Datum for this plate is the vertical drive screw's axis, on the plate's underside: x right, y back, z up, in mm. It closes the top of a router's carriage and carries the screw's motor.

- Below, two uprights (20 x 40) stand at x ±21, y 27 to 67, with M6 threads at y 37 and 57.
- Two 12 mm h6 rods end at x ±24, y 0, 5.9 above the underside. They have no end threads and must have no play.
- Above, a NEMA 23 motor: 56.4 square, holes 47.14, pilot 38.1. Its 20 mm coupling passes through.
- A cable chain turns on an M4 shoulder screw at x 28, z 7, in a rear edge at y 70.
- A small terminal strip needs one M3 screw in the right edge, near y -10.

At the end of its stroke the slide strikes the underside around the rods with up to 850 N. 500 a year.

Precise bores are needed on both faces, so the plate is milled from 12 mm 6061-T6. That thickness holds a 6 mm rod socket below and a 2 mm pilot seat above.

The sockets are 11.97 mm, a 0.03 mm press on the rods. Each has a 3 mm vent, or trapped air would resist the press.

The outline is 80 x 99 mm. Its front edge at y -29 just covers the motor, which reaches -28.2. Four M4 threads take the motor's screws, and a 25 mm bore clears the coupling. The M4 and M3 edge threads are 10 and 7 mm deep.

The end stop is the worst load, because the rods stand 37 mm ahead of the nearest upright screws. 850 × 37 = 31,500 N mm, over 1,600 mm³ at the screw line, gives 20 MPa.

CAD program (OpenSCAD, mm):

```openscad
// Top plate.

$fn = 96;
eps = 0.01;

LEAD_IN = 0.5;  // chamfer at the mouth of each seat
CLEAR = [[2, 2.4], [2.5, 2.9], [3, 3.4], [4, 4.5], [5, 5.5], [6, 6.6]];  // clearance holes
PITCH = [[2, 0.4], [2.5, 0.45], [3, 0.5], [4, 0.7], [5, 0.8], [6, 1], [10, 1.5]];  // coarse threads
SLOT_PITCH = 30;
POST_W = 150;
MEMBER_T = 20;
MOTOR_HOLES = 47.14;
PILOT_SEAT = 38.2;
PILOT_DEPTH = 2;
ROD_D = 12;
PRESS = 0.03;
COUPLING_HOLE = 25;
BEAM_H = 60;
POST_Y = 285;
POST_REAR = POST_Y + POST_W;
X_Y = POST_REAR - SLOT_PITCH;
X_Z = 306;
TIE_Z = 206;
TIE_TOP = TIE_Z + BEAM_H;
CHAIN_H = 15;
CHAIN_PITCH = 20;
CHAIN_X = 157;  // its fixed end
CHAIN_FIXED = 3;  // the links that are screwed down there
CHAIN_BENDS = [for (k = [0:11]) 1.5 + 2.45 * k];  // the rolling links as they stand
PLATE_T = 12;
PLATE_W = 80;
PLATE_R = 4;
UPRIGHT_X = 21;
UPRIGHT_L = 164;
Z_Y = 358;
Z_ROD_X = 24;
Z_SOCKET = 6;
// the Z rods have no end screws: they are pressed into both plates, and each socket is vented
Z_ROD_SEAT = ROD_D - PRESS;
Z_ROD_VENT = 3;
PLATE_FRONT = -29;  // from the Z screw
PLATE_REAR = 70;
UPRIGHT_SCREWS = [for (sx = [-1, 1], sy = [-1, 1]) [sx * UPRIGHT_X, X_Y - Z_Y + sy * MEMBER_T / 2]];
TOP_Z = X_Z + UPRIGHT_L / 2;
STRIP_Y = -10;
CHAIN_TAP = 10;
STRIP_TAP = 7;
THROUGH = PLATE_T + eps;
SIDES = [-1, 1];

function corners(a, b) = [for (sx = SIDES, sy = SIDES) [sx * a / 2, sy * b / 2]];

// Holes go down from the origin.
module hole(d, depth) {
    translate([0, 0, -depth])
        cylinder(d = d, h = depth + eps);
}

// A bore with its lead-in.
module seat(d, depth) {
    hole(d, depth);
    translate([0, 0, -LEAD_IN - 0.1])
        cylinder(r1 = d / 2 - 0.1, r2 = d / 2 + LEAD_IN + eps, h = LEAD_IN + 0.1 + eps);
}

// A blind thread, drilled three pitches deeper.
module tapped(d, depth) {
    pitch = lookup(d, PITCH);
    hole(d, depth);
    hole(d - pitch, depth + 3 * pitch);
}

// A carriage plate, about the Z screw.
module plate_outline(front, rear) {
    offset(r = PLATE_R) offset(delta = -PLATE_R)
        translate([-PLATE_W / 2, front])
            square([PLATE_W, rear - front]);
}

module carriage_plate() {
    difference() {
        linear_extrude(PLATE_T)
            plate_outline(PLATE_FRONT, PLATE_REAR);
        for (p = UPRIGHT_SCREWS)
            translate([p[0], p[1], PLATE_T])
                hole(lookup(6, CLEAR), THROUGH);
    }
}

// The pin on the carriage, as [x, z], following the links from the fixed end on.
function chain_end(pin, bends, i = 0, angle = 0) =
    i == len(bends) ? pin
    : chain_end(pin + CHAIN_PITCH * [-cos(angle), sin(angle)], bends, i + 1, angle + bends[i]);

CHAIN_END = chain_end(
    [CHAIN_X, TIE_TOP + CHAIN_H / 2],
    concat([for (i = [1:CHAIN_FIXED - 1]) 0], CHAIN_BENDS, [0])
);
CHAIN_PIVOT = [CHAIN_END[0], PLATE_REAR, CHAIN_END[1] - TOP_Z];  // in the top plate's rear edge

difference() {
    carriage_plate();

    for (s = SIDES)
        translate([s * Z_ROD_X, 0, 0]) rotate([180, 0, 0]) {
            seat(Z_ROD_SEAT, Z_SOCKET);
            hole(Z_ROD_VENT, THROUGH);
        }

    // NEMA 23 face
    translate([0, 0, PLATE_T]) {
        seat(PILOT_SEAT, PILOT_DEPTH);
        hole(COUPLING_HOLE, THROUGH);
        for (p = corners(MOTOR_HOLES, MOTOR_HOLES))
            translate(p) hole(4, THROUGH);
    }

    // end of the cable chain
    translate(CHAIN_PIVOT) rotate([-90, 0, 0])
        tapped(4, CHAIN_TAP);

    // terminal strip
    translate([PLATE_W / 2, STRIP_Y, PLATE_T / 2]) rotate([0, 90, 0])
        tapped(3, STRIP_TAP);
}
```
